- Fixed axle for the idler pulley of a small toothed-belt drive, one per machine head, 1,000 a year.
- Held in an aluminium plate 7.5 mm thick with a 4.00 mm hole. Round the hole, the plate's back has a recess 6.5 across and 1.7 deep; nothing may stand out of the back, which bolts to another plate.
- In front it carries a stack of two spacers, two ball bearings of 4 mm bore and a shim, from the plate's face to 20.6 mm from the back.
- The stack must stay on in use, yet come off for a belt change.
- Free room in front: up to 32 mm from the back.
- Load: 96 N of belt pull, sideways, 16 mm from the back. Dry, indoors.

The belt pulls 8.5 mm in front of the plate: 96 × 8.5 = 816 N mm, which on a 3.99 mm journal is 131 MPa. Free-cutting steel carries that easily and turns quickly in one chucking.

Two diameters do two jobs. The seat is 4.03 mm, a press fit in the plate; the journal is 3.99, so that the bearings slide on by hand. A head 6 mm across and 1.5 high stops the axle in its recess, 0.2 mm below the back.

For removal I use an E-clip. Its groove, 3.2 mm across and 0.65 wide, starts exactly where the stack ends, 20.6 mm from the back, and 1.25 mm of axle remains beyond it. A small centre in that end supports the slender part against the tailstock while it is turned. A plain 90° cone, 1 mm deep, would not do: a 60° tailstock point would touch only its bottom. So it is a 60° centre, 2 mm across, with a 1 mm pilot hole to 1.9 mm from the end; that still leaves a wall of 1.1 mm under the clip's groove. Blackening adds only about a micron, so the fits survive it.

The part in build123d (millimetres):

```python
"""Idler axle. From the underside of its head. The seat in the base is a press fit, the journal a sliding fit."""

from build123d import *

LEAD_IN = 0.3
BELT_W = 6
BELT_X = 13
PULLEY_W = 7
FLANGE_T = 0.8
PULLEY_X = BELT_X - (PULLEY_W - BELT_W) / 2 - FLANGE_T
PULLEY_H = PULLEY_W + 2 * FLANGE_T
AXLE_TIGHT = 4.03
AXLE_FREE = 3.99
AXLE_L = 22.5
AXLE_HEAD = (6, 1.5)
AXLE_CENTRE = (2, 1, 1.9)  # 60 deg, for the tailstock: across, its pilot hole, depth to the pilot's tip
AXLE_SINK = (6.5, 1.7)
CLIP_GROOVE = 3.2
CLIP_GAP = 0.65
SHIM_T = 0.3
BASE_T = 7.5
AXLE_STEPS = [x - AXLE_SINK[1] for x in (BASE_T, PULLEY_X + PULLEY_H + SHIM_T, AXLE_L)]  # from its head: seat, groove, end


def section(points, plane=Plane.XZ):
    with BuildSketch(plane) as sketch:
        with BuildLine():
            Polyline(*points, close=True)
        make_face()
    return sketch.sketch


(head, head_h), c = AXLE_HEAD, LEAD_IN
seat, groove, top = AXLE_STEPS
tight, free = AXLE_TIGHT / 2, AXLE_FREE / 2
across, pilot, depth = AXLE_CENTRE
with BuildPart() as axle:
    revolve(section([(0, -head_h), (head / 2, -head_h), (head / 2, 0), (tight, 0), (tight, seat - c), (free, seat), (free, top - c), (free - c, top), (0, top)]), Axis.Z)
    revolve(section([(CLIP_GROOVE / 2, groove), (head / 2, groove), (head / 2, groove + CLIP_GAP), (CLIP_GROOVE / 2, groove + CLIP_GAP)]), Axis.Z, mode=Mode.SUBTRACT)
    revolve(section([(0, top - depth), (pilot / 2, top - depth + 0.3 * pilot), (pilot / 2, top - (across - pilot) / 2 * 3 ** 0.5), (across / 2, top), (0, top)]), Axis.Z, mode=Mode.SUBTRACT)

result = axle.part
```
